Needed: 3000 a year, one per welding robot.

- Job: hold the turning joint's motor over its reducer, and close the reducer's grease room.
- Datum: the reducer's flange face, z 0, on the joint's axis; the motor is above.
- Reducer: steel, flange 222 mm, pilot 186 × 8 long reaching up from z 0. Sixteen M10 on a 204 circle pass through this part into the turret. Its back turns within diameter 146, up to z 20.
- Turret: cast iron, face at z 12, bore 186.
- Motor: 130 mm square, 8.6 kg, face at z 45, pilot 110, four M8 on a 145 circle.
- Loads: motor 25 N m; from reducer to turret 3060 N m tilting, 2250 turning.
- Must hold grease at the motor's face and at the reducer's pilot, on whose end lies an O-ring of 180 × 2, and be filled from above with the motor in place. Runs up to 40 K above room temperature.

The part is round and has to centre three neighbours, so it is turned from hollow C45 bar. Steel grows with the reducer and the iron. Aluminium would grow about 0.08 mm more across 186 mm at 40 K, and use up most of the 0.12 mm play in the turret.

A 12 mm flange, clamped between reducer and turret, carries the arm's moments. Above it the body steps in to 185.88 mm. The bore is 186 up to z 9.55, for the reducer's pilot and the O-ring on its end, which is squeezed to 1.55 mm, then 164 up to z 25, which clears the turning parts, then 110 for the motor. That leaves a 20 mm end wall for M8 threads 13 deep.

Where the 186 bore ends, only 2.45 mm joins flange and body. That ring has π × 186 × 2.45 = 1430 mm². It bears the motor's weight of 84 N, its 25 N m, which is 270 N at 93 mm, and the push of the reducer's O-ring, at most some 2000 N. Together that is under 2 MPa, so it is ample.

An O-ring groove surrounds the motor's pilot. An M8 grease port lies 75 mm off the axis, outside the motor's 65 mm half width.

CAD program (CadQuery, mm):

```python
"""Motor cup."""

import math
import cadquery as cq

PITCH = {8: 1.25}
CLEAR = {10: 11}
LEAD = 0.5  # lead-in chamfer of seats and shaft ends
LARGE_PLAY = 0.12
GROOVE_W = 3.175
GROOVE_DEPTH = 1.55

# turn motor
MOTOR_SIDE = 130
MOTOR_PILOT = 110
MOTOR_PCD = 145
MOTOR_SCREW = 8

# big cycloid gear
FLANGE = 222
PILOT = 186
PCD = 204
SCREWS = 16
SCREW = 10
ROOM = 25
MOTOR_FACE = 45

CASE_PILOT = 8
CUP_FLANGE = 12


def tapped(m, thread, depth=0):
    """A tapped hole down from the origin, with the cone of the drill at its end."""
    depth = depth or thread + 2 * PITCH[m]
    tap, r = m / 2, round(m - PITCH[m] + 0.01, 1) / 2
    tip = depth + r * math.tan(math.radians(20))
    return (
        cq.Workplane("XZ")
        .polyline([(0, 0.5), (tap, 0.5), (tap, -thread), (r, -thread), (r, -depth), (0, -tip)])
        .close()
        .revolve(360, (0, 0, 0), (0, 1, 0))
        .val()
    )


# Points (radius, level)
boss = (PILOT - LARGE_PLAY) / 2
outside = [
    (FLANGE / 2 - LEAD, 0),
    (FLANGE / 2, LEAD),
    (FLANGE / 2, CUP_FLANGE - LEAD),
    (FLANGE / 2 - LEAD, CUP_FLANGE),
    (boss, CUP_FLANGE),
    (boss, MOTOR_FACE - LEAD),
    (boss - LEAD, MOTOR_FACE),
]
step = CASE_PILOT + GROOVE_DEPTH
room = (PILOT - 22) / 2
inside = [
    (PILOT / 2 + LEAD, 0),
    (PILOT / 2, LEAD),
    (PILOT / 2, step),
    (room + LEAD, step),
    (room, step + LEAD),
    (room, ROOM),
    (MOTOR_PILOT / 2 + LEAD, ROOM),
    (MOTOR_PILOT / 2, ROOM + LEAD),
    (MOTOR_PILOT / 2, MOTOR_FACE - LEAD),
    (MOTOR_PILOT / 2 + LEAD, MOTOR_FACE),
]
cup = (
    cq.Workplane("XZ")
    .polyline(outside + inside[::-1])
    .close()
    .revolve(360, (0, 0, 0), (0, 1, 0))
)

face = cq.Workplane("XY", origin=(0, 0, MOTOR_FACE))

# motor O-ring
motor_ring = MOTOR_PILOT + 8
groove = (
    face.circle((motor_ring + GROOVE_W) / 2)
    .circle((motor_ring - GROOVE_W) / 2)
    .extrude(-GROOVE_DEPTH)
)

# motor screws
motor_screw = tapped(MOTOR_SCREW, 13)
motor_screws = face.polarArray(MOTOR_PCD / 2, 45, 360, 4).eachpoint(
    lambda loc: motor_screw.moved(loc)
)

# grease port
grease_port = cq.Workplane(obj=tapped(8, 11, MOTOR_FACE - ROOM + 3)).translate(
    (0, MOTOR_SIDE * 0.58, MOTOR_FACE)
)

# case screws
case_screws = (
    cq.Workplane("XY")
    .polarArray(PCD / 2, 180 / SCREWS, 360, SCREWS)
    .circle(CLEAR[SCREW] / 2)
    .extrude(CUP_FLANGE)
)

result = cup.cut(groove).cut(motor_screws).cut(grease_port).cut(case_screws)
```
